Owners lift a pool cleaner out of the water by this part. Datum: floor level below the cleaner's centre, body upright; x sideways, y forward, z up, in mm.

- Two sockets at (±39.3, 79) open upward at z 155. The mouth is 8.2 by 15.6 (x by y), the walls close in by 0.6°, and the floor is at z 129.5.
- Each front wall has a window with its upper edge at z 133.5, its lower edge at z 129.8 and its sides at x ±32 and ±41.5. The wall is 3.4 thick there. A screw head, 6.6 across at y 76.5, fills the floor up to z 132.4.
- It must hold without loose parts and release by hand.
- The grip crosses the centreline behind y −25, above z 200.
- A soft scoop fills the space between the sides, out to x ±23 at y −5 and ±28.3 at y 19. It needs a ledge on each side, 18 long and 3 thick, at (±25.5, 4, 213).
- 60 N upward at the grip.
- Sun, chlorine.
- 40,000 a year.

With the grip at y −41.5, 60 N acts 120 mm behind the sockets and bends each leg with 3.6 N·m. That comes to roughly 23 MPa in the section chosen, about 8 × 15.5 mm less its groove, which leaves a modulus of some 160 mm³. Polypropylene, which yields near 30 MPa, is too close for repeated lifting, so I use acetal at about 60 MPa. Plain acetal turns brittle in the sun, so it must be a UV-stabilised copolymer. That bears pool water at 1 to 3 ppm of chlorine, but not storage beside chlorine tablets.

The arch is one injection moulded piece. A groove from below, about 2 to 3 mm wide, keeps the walls thin enough to mould, and cross ribs in it resist twisting. The mould opens at 35° to upright, so the groove draws straight.

The legs enter the sockets at nearly full section and bear over 22 mm. They end at z 133.3, just above the screw heads. In front, a springy finger about 1.7 mm thick, with rounded front corners, carries a 1 mm barb that catches under the window's edge. The two ledges for the scoop stand on the arch's inner sides.

A flat-topped barb would not release by hand: the window is 3.7 mm high and the barb's tip lies 2.3 mm inside the wall's face, where no fingertip reaches. So the barb's top slopes at 45°, down to its tip at z 132.2. The slope starts at the finger's own face, which leaves no flat to catch under the wall. A straight pull just above the sockets frees each leg at about 50 N: 35 N to bend the finger by 1.1 mm, times 1.5 for slope and friction. A finger half a millimetre thicker would double that pull. Lifting at the grip puts only 30 N on each leg, and also jams it in its socket.

The model, in FreeCAD:

```python
"""Handle. Its tangs keep the arch's whole section, and bear in their sockets down to the heel: 60 N at the grip gives 23 MPa."""

import FreeCAD as App
import Part
from FreeCAD import Vector
import math

TANG_L, TANG_W, TANG_T, HEEL_Z, FINGER_L, FINGER_T, BARB_Z, BARB_OUT = 14, 15.3, 7.9, 133.3, 11, 1.5, 133.2, 1  # the handle's ends
ARCH = [(39.3, 79, 155, 8.2, 15.5), (39, 74.5, 167.5, 8.2, 15.5), (37.5, 63, 182.5, 8.1, 15.5), (35.5, 44, 196.5, 8, 15), (32.5, 20, 208.5, 8, 14.5), (28, -4, 216, 8, 14), (21.5, -23, 220, 8, 14.5), (11.5, -36.5, 221, 8.5, 15), (0, -41.5, 221, 9, 15)]  # x, y, z, width, depth
TANG_FRONT = ARCH[0][1] + TANG_W / 2
ARCH_PULL = 35  # its mould opens this far from upright
GROOVE_W, GROOVE_ROOF, GROOVE_RIB = 2.1, 4, 3  # cored from below, and ribbed against twisting
VANE_LUG = (25.5, 4, 213.1, 18)  # x, y, z, length
X, Y, Z = Vector(1, 0, 0), Vector(0, 1, 0), Vector(0, 0, 1)


def tan(degrees):
    return math.tan(math.radians(degrees))


def frame(origin, x_dir, z_dir):
    return App.Placement(origin, App.Rotation(x_dir, z_dir.cross(x_dir), z_dir, "ZXY"))


XY = App.Placement()
YZ = frame(Vector(), Y, X)
PULL = Vector(0, tan(ARCH_PULL), 1)


def polygon(corners, plane=XY):
    """A closed wire through corners (u, v), or (u, v, radius)."""
    points, edges, ends = [Vector(c[0], c[1], 0) for c in corners], [], []
    for k, c in enumerate(corners):
        p = points[k]
        if len(c) > 2:
            a, b = (points[k - 1] - p).normalize(), (points[(k + 1) % len(points)] - p).normalize()
            half = a.getAngle(b) / 2
            ends.append((p + a * (c[2] / math.tan(half)), p + (a + b).normalize() * (c[2] / math.sin(half) - c[2]), p + b * (c[2] / math.tan(half))))
        else:
            ends.append((p,))
    ends = [[plane.multVec(p) for p in end] for end in ends]
    for this, following in zip(ends, ends[1:] + ends[:1]):
        if len(this) > 1:
            edges.append(Part.Arc(*this).toShape())
        edges.append(Part.LineSegment(this[-1], following[0]).toShape())
    return Part.Wire(edges)


def across(half):
    """The points of a right half, with those of the left half before them."""
    return [(-p[0], *p[1:]) for p in half[::-1] if p[0]] + list(half)


def inset(corners, by):
    """The corners of a polygon whose sides have moved inward."""
    points = [Vector(c[0], c[1], 0) for c in corners]
    hand = math.copysign(1, sum(a.cross(b).z for a, b in zip(points, points[1:] + points[:1])))
    moved = []
    for k, p in enumerate(points):
        a, b = (p - points[k - 1]).normalize(), (points[(k + 1) % len(points)] - p).normalize()
        q = p + Vector(-a.y - b.y, a.x + b.x, 0) * (hand * by / (1 + a.dot(b)))
        moved.append((q.x, q.y, *[max(r - by * math.copysign(1, hand * a.cross(b).z), 0.3) for r in corners[k][2:]]))
    return moved


def oblong(u, v, length, width, radius=None):
    """The corners of a rectangle about (u, v)."""
    return [(u + i * length / 2, v + j * width / 2, *([radius] if radius else [])) for i, j in ((-1, -1), (1, -1), (1, 1), (-1, 1))]


def prism(outline, start, end, way=Z):
    return Part.Face(outline).translated(way * start).extrude(way * (end - start))


def tapered(corners, start, end, draft, plane=XY):
    """A prism whose sides lean in from start to end by the draft."""
    ends = ((corners, start), (inset(corners, abs(end - start) * tan(draft)), end))
    return Part.makeLoft([polygon(c, plane * App.Placement(Z * at, App.Rotation())) for c, at in ends], True, True)


def blend(rows, count):
    """Rows at even steps of their first number, on smooth curves through the given ones."""
    rates = [[(v - u) / (b[0] - a[0]) for u, v in zip(a, b)] for a, b in zip(rows, rows[1:])]
    slopes = [rates[0], *([2 * p * q / (p + q) if p * q > 0 else 0 for p, q in zip(a, b)] for a, b in zip(rates, rates[1:])), rates[-1]]
    out = []
    for i in range(count):
        at = rows[0][0] + (rows[-1][0] - rows[0][0]) * i / (count - 1)
        k = min(sum(r[0] <= at for r in rows), len(rows) - 1) - 1
        h = rows[k + 1][0] - rows[k][0]
        t = (at - rows[k][0]) / h
        out.append([(1 + 2 * t) * (1 - t) ** 2 * a + t * (1 - t) ** 2 * h * p + t * t * (3 - 2 * t) * b + t * t * (t - 1) * h * q for a, b, p, q in zip(rows[k], rows[k + 1], slopes[k], slopes[k + 1])])
    return out


def vane_lug(side):
    x, y, z, length = VANE_LUG
    way = Vector(side * (ARCH[4][0] - ARCH[5][0]), ARCH[4][1] - ARCH[5][1], ARCH[4][2] - ARCH[5][2]).normalize()
    plane = frame(Vector(side * x, y, z), way, Vector(0, -way.z, way.y))
    return prism(polygon(oblong(0, 0, length, 6, 2), plane), -1.3, 1.3, PULL)


def arch_sections():
    """From the right foot to the left: the plane of each section, whose x points outward, with its width and depth."""
    along = [0]
    for a, b in zip(ARCH, ARCH[1:]):
        along.append(along[-1] + math.dist(a[:3], b[:3]))
    rows = [r[1:] for r in blend([(s, *r) for s, r in zip(along, ARCH)], 17)]
    rows += [[-r[0], *r[1:]] for r in rows[-2::-1]]
    centres = [Vector(*r[:3]) for r in rows]
    ways = [Vector(0, 0, 1), *((b - a).normalize() for a, b in zip(centres, centres[2:])), Vector(0, 0, -1)]
    return [(frame(centre, PULL.cross(way), way), *row[3:]) for centre, way, row in zip(centres, ways, rows)]


sections, wires = arch_sections(), []
ring = [(math.cos(t * math.pi / 6), math.sin(t * math.pi / 6)) for t in range(12)]
for plane, wide, deep in sections:
    points = [plane.multVec(Vector(wide / 2 * math.copysign(abs(c) ** 0.7, c), deep / 2 * math.copysign(abs(s) ** 0.7, s), 0)) for c, s in ring]
    curve = Part.BSplineCurve()
    curve.interpolate(Points=points[9:] + points[:9], PeriodicFlag=True, Parameters=[float(t) for t in range(13)])
    wires.append(Part.Wire([curve.toShape()]))
x, _, z, _, _ = ARCH[0]
back, tip = TANG_FRONT - FINGER_T - 0.3, z - TANG_L - FINGER_L
barb = polygon([(TANG_FRONT - 1.3, BARB_Z + 1.3), (TANG_FRONT + BARB_OUT, BARB_Z - BARB_OUT), (TANG_FRONT - 0.3, tip + 0.2), (TANG_FRONT - 1.3, tip + 0.2)], YZ)  # its top slopes at 45 degrees, so that a straight pull frees it; its underside is steeper than the mould's pull
heel = back - 0.2 - (z - TANG_L - HEEL_Z) * tan(ARCH_PULL + 5)
behind_finger = prism(polygon([(60, HEEL_Z), (heel, HEEL_Z), (back - 0.2, z - TANG_L + 1, 0.6), (back, tip - 1), (60, tip - 1)], YZ), -50, 50, X)
grooves = [polygon(across([(GROOVE_W / 2, deep / 2 - GROOVE_ROOF), (GROOVE_W / 2 + 0.5, -deep / 2 - 2)]), plane) for plane, _, deep in sections]
ribs = [tapered(oblong(0, 0, 8, GROOVE_RIB), 18, -18, 0.75, frame(plane.Base, plane.Rotation.multVec(X), PULL)) for plane, _, _ in sections[3:-3]]

handle = Part.makeLoft(wires, True, False, False, 8).fuse([vane_lug(1), vane_lug(-1)])
handle = handle.cut(Part.makeLoft(grooves, True, False, False, 8).cut(ribs))
for side, groove in ((1, grooves[0]), (-1, grooves[-1])):
    tang = tapered(oblong(side * x, TANG_FRONT - TANG_W / 2, TANG_T, TANG_W, 3), z, tip, 0.65)
    handle = handle.fuse(tang.cut([prism(groove, HEEL_Z - z - 1, 1), behind_finger]))
    handle = handle.fuse(prism(barb, side * (x - 2.5), side * (x + 1.9), X))

result = handle.removeSplitter()
Part.show(result)
```
